Design the 120 mm long middle housing of a 60 mm square servo motor, which holds the stator and leads 65 W out of it. All stations run from its front end. Both end caps enter by 55.36 mm spigots, 5.5 long, with M3 screws at radius 32: four in front (58 degrees, then every 90), eight behind (also from 32 degrees), plus, in each end, a 2 mm dowel at radius 30.4, 114 degrees, all seen from the rear. The stator, 55.1 across and 40 long, starts at 21. Its potted end, 53.4 across, goes on to 73.1, from 68.5 with a flat 24 above the axis, in which its connector opens. A 53 mm brake with a flat 24 above the axis fills 75.5 to 111.2; its connector, 6.6 wide, stands up to 26.3 above the axis. On top, plugs pass at 70.5 (11.9 x 2.8) and 103 (5.3 x 4.1); hoods, whose gaskets leave their screws outside, need blind M2.5 threads at 63, 14 either side, and M2 at 99, 7.7 either side; an earth screw, M3, sits inside the gasket at 72.2, 11.8 to the right of the centre, seen from the rear. M5 mounting screws on a 70 mm circle need a straight way past the corners. Yearly need: 20,000.

A constant section with good heat flow suggests an extrusion: 6063-T6, sawn, bored from both ends, drilled, tapped and painted black outside. The end faces, bores, threads and a 6 mm spot round the earth screw are masked: the fits have no room for paint, and the earth lug needs bare metal. Corner flutes of 4.75 mm radius follow the M5 screws.

The stator's seat is bored to 55, a 0.1 mm shrink fit. At 180 °C the bore opens by about 0.2 mm, so the ring drops in against a 0.4 mm shoulder at 61.

The extruded bore is 54, with two lands in its top, 24.3 above the axis. They face the brake's flat with 0.3 mm of play and so set its angle. They also make the wall 5.7 mm thick where the M2 holes, about 5 mm deep, must stay blind; the plain bore would leave about 4. A 9.2 mm channel between the lands lets the brake's connector slide past. The front boring removes the lands as far as the stator's connector. The ports are a 15 x 6 slot and a 7.5 mm hole.

The model, in CadQuery:

```python
"""Body. z = 0 is its front end; z points to the rear, y up, and x to the right seen from the rear.

Names that end in _AT, and a hood's at, count from the motor's mounting face, 8 mm (FLANGE_T) in front of that end.
"""

import math
import cadquery as cq

FRAME = 60
FLUTE_R, FLUTE_EDGE = 4.75, 1
FLUTE_SIDE = 20
GROOVE_FROM, GROOVE_KNEE, GROOVE_TO, GROOVE_DEPTH = 10, 12, 14.4, 3
FLANGE_T = 8
BODY_L = 120
SHIELD_T = 3
SHIELD_AT = FLANGE_T + BODY_L
COVER_AT = SHIELD_AT + SHIELD_T
LEAD_IN, EDGE = 0.5, 0.3
TIE_R, TIE_ANGLE = 32, 58
COVER_SCREW_ANGLE = 90 - TIE_ANGLE
M3_DEPTH = 9.5
PITCH = {2: 0.4, 2.5: 0.45, 3: 0.5}
DOWEL_D = 2
DOWEL_R, DOWEL_ANGLE, DOWEL_DEPTH = 30.4, 114, 4.7
LAND_HEIGHT = 24.3
LAND_CHANNEL = 9.2
LANDS_AT = 76.8
SPIGOT_D = 55.4
SPIGOT_L = 5.5
REAR_BEARING = (12, 28, 8, 17.1)  # 6001
WAVE_GAP = 2
REAR_BEARING_AT = COVER_AT - WAVE_GAP - REAR_BEARING[2]
END_FLOAT = 0.5
SHEET, LAMINATIONS, STACK_AT = 0.5, 80, 29
STACK = SHEET * LAMINATIONS
BODY_BORE = 54
STATOR_SEAT = 55
INSULATOR_H = 5
RING_BOARD_T = 1.6
RING_BOARD_AT = STACK_AT + STACK + INSULATOR_H
PHASE_SOCKET = (13.4, 4.2, 8)
SOCKET_LEGS = 0.8
PORT_AT = RING_BOARD_AT + RING_BOARD_T + SOCKET_LEGS + PHASE_SOCKET[1] / 2
BRAKE_L = 24.5
BRAKE_PILOT_H = 1.3
WELL_DEPTH = 20
BOBBIN_WALL = 0.9
BOBBIN_L = 19.4
COIL_SOCKET = (6.6, 5.6, 6)
BRAKE_AT = REAR_BEARING_AT - END_FLOAT - BRAKE_PILOT_H - BRAKE_L
BOBBIN_AT = BRAKE_AT + WELL_DEPTH - BOBBIN_L
BRAKE_LEAD_AT = BOBBIN_AT + BOBBIN_L - BOBBIN_WALL - COIL_SOCKET[1] / 2
POWER = dict(at=56, screw=2.5, screw_l=8, screw_x=15, screw_y=14, seat=4)
BRAKE = dict(at=93.5, screw=2, screw_l=8, screw_x=13.5, screw_y=7.7, seat=4.5)
HOOD_RUN_ON = 1.6  # pitches by which the tap passes a hood screw, and the drill the tap; the holes stay blind
PORT_L, PORT_W, BRAKE_PORT = 15, 6, 7.5  # the inner plugs' ways through the body
EARTH_AT = 80.2
EARTH_Y = 11.8


def polar(radius, angle):
    return radius * math.cos(math.radians(angle)), radius * math.sin(math.radians(angle))


def circle_of(radius, first, count):
    return [polar(radius, first + k * 360 / count) for k in range(count)]


def lean(depth, angle):
    return depth * math.tan(math.radians(angle))


def turned(*points):
    """A solid of revolution about z, from (r, z)."""
    return cq.Workplane("XZ").polyline(points).close().revolve(360, (0, 0, 0), (0, 1, 0))


def fluted_square():
    """The frame's bar, with a flute at each corner for the mounting screw and its key."""
    pitch = FRAME + 2 * FLUTE_SIDE
    flutes = (
        cq.Workplane("XY")
        .rarray(pitch, pitch, 2, 2)
        .rect(FRAME, FRAME)
        .extrude(BODY_L)
        .edges("|Z")
        .fillet(FLUTE_R)
    )
    return (
        cq.Workplane("XY")
        .rect(FRAME, FRAME)
        .extrude(BODY_L)
        .cut(flutes)
        .edges("|Z")
        .filter(lambda e: max(abs(e.Center().x), abs(e.Center().y)) > FRAME / 2 - 0.01)
        .fillet(FLUTE_EDGE)
    )


def tapped_holes(places, d, depth, start, way, pitches=3, plane="XY"):
    """Tapped holes, plain at the major diameter, drilled so many pitches deeper; way: +1 or -1 along the plane's normal."""
    core, run_on = (d - PITCH[d]) / 2, pitches * PITCH[d]
    shape = [(0, 0), (d / 2, 0), (d / 2, depth), (core, depth), (core, depth + run_on), (0, depth + run_on + lean(core, 20))]
    hole = turned(*[(r, start + way * z) for r, z in shape]).val()
    return cq.Workplane(plane).pushPoints(places).eachpoint(lambda loc: hole.moved(loc), True)


def dowel_hole(place, d, depth, start, way):
    """A blind hole for a dowel or peg, with a lead-in; way: +1 or -1 along z."""
    r = d / 2
    shape = [(0, 0), (r + EDGE, 0), (r, EDGE), (r, depth), (0, depth + lean(r, 20))]
    return turned(*[(x, start + way * z) for x, z in shape]).translate((*place, 0))


def body_bore():
    """The extrusion's hollow, with its two lands and the channel between them, which lets the brake's socket pass."""
    lands = (
        cq.Workplane("XY")
        .pushPoints([(side * (LAND_CHANNEL + FRAME) / 2, LAND_HEIGHT + FRAME / 2) for side in (1, -1)])
        .rect(FRAME, FRAME)
        .extrude(BODY_L)
        .edges("|Z")
        .fillet(1)
    )
    return (
        cq.Workplane("XY")
        .circle(BODY_BORE / 2)
        .extrude(BODY_L)
        .cut(lands)
        .edges("|Z")
        .filter(lambda e: e.Center().y > LAND_HEIGHT + 1.5)
        .fillet(0.5)
    )


def body_tube():
    """The extruded tube: fluted corners, two grooves in each side."""
    side, floor = FRAME / 2, FRAME / 2 - GROOVE_DEPTH
    tube = fluted_square()
    for sx in (1, -1):
        for sy in (1, -1):
            groove = [(side, GROOVE_FROM), (floor, GROOVE_KNEE), (floor, GROOVE_TO), (side, GROOVE_TO)]
            tube = tube.cut(cq.Workplane("XY").polyline([(sx * x, sy * y) for x, y in groove]).close().extrude(BODY_L))
    return (
        tube.edges("|Z")
        .filter(lambda e: abs(e.Center().y) < GROOVE_TO + 0.01)
        .fillet(0.5)
        .cut(body_bore())
    )


def body_turned():
    """The two bores as (r, depth from their own end): front with the stator's seat and shoulder, and rear; both run out on the lands."""
    mouth, seat, first = SPIGOT_D / 2, STATOR_SEAT / 2, STACK_AT - FLANGE_T
    clear, lands, rear = BODY_BORE / 2 + 0.1, LANDS_AT - FLANGE_T, SPIGOT_L + 0.5
    lead_in = [(mouth + LEAD_IN, 0), (mouth, 2 * LEAD_IN)]
    return (
        [*lead_in, (mouth, first - 2), (seat, first - 1), (seat, first + STACK), (clear, first + STACK), (clear, lands),
         (LAND_HEIGHT + 1, lands), (LAND_HEIGHT, lands + 1)],
        [*lead_in, (mouth, rear), (LAND_HEIGHT, rear + mouth - LAND_HEIGHT)],
    )


def hood_screws(hood):
    """Station and y of a hood's two screws."""
    return [(hood["at"] + hood["screw_x"], side * hood["screw_y"]) for side in (1, -1)]


def hood_thread_depth(hood):
    return hood["screw_l"] - hood["seat"] + HOOD_RUN_ON * PITCH[hood["screw"]]


def hood_threads(hood, top):
    """They lie outside the gasket, so they end short of the motor's inside."""
    return tapped_holes(hood_screws(hood), hood["screw"], hood_thread_depth(hood), 0, -1, HOOD_RUN_ON, top)


front, rear = body_turned()
top = cq.Plane(origin=(0, FRAME / 2, -FLANGE_T), xDir=(0, 0, 1), normal=(0, 1, 0))
ties = circle_of(TIE_R, TIE_ANGLE, 4)

body = (
    body_tube()
    .cut(turned((0, 0), *front, (0, front[-1][1])))
    .cut(turned(*[(r, BODY_L - z) for r, z in [(0, 0), *rear, (0, rear[-1][1])]]))
    .cut(tapped_holes(ties, 3, M3_DEPTH, 0, 1))
    .cut(tapped_holes(ties + circle_of(TIE_R, COVER_SCREW_ANGLE, 4), 3, M3_DEPTH, BODY_L, -1))
)
for end, way in ((0, 1), (BODY_L, -1)):
    body = body.cut(dowel_hole(polar(DOWEL_R, DOWEL_ANGLE), DOWEL_D, DOWEL_DEPTH, end, way))
body = body.cut(hood_threads(POWER, top)).cut(hood_threads(BRAKE, top))

ports = (
    cq.Workplane(top)
    .pushPoints([(EARTH_AT, EARTH_Y)])
    .circle(3 / 2)  # M3, inside the gasket
    .pushPoints([(PORT_AT, 0)])
    .slot2D(PORT_L, PORT_W, 90)
    .pushPoints([(BRAKE_LEAD_AT, 0)])
    .circle(BRAKE_PORT / 2)
    .extrude(-FRAME / 4)
)

result = body.cut(ports)
```
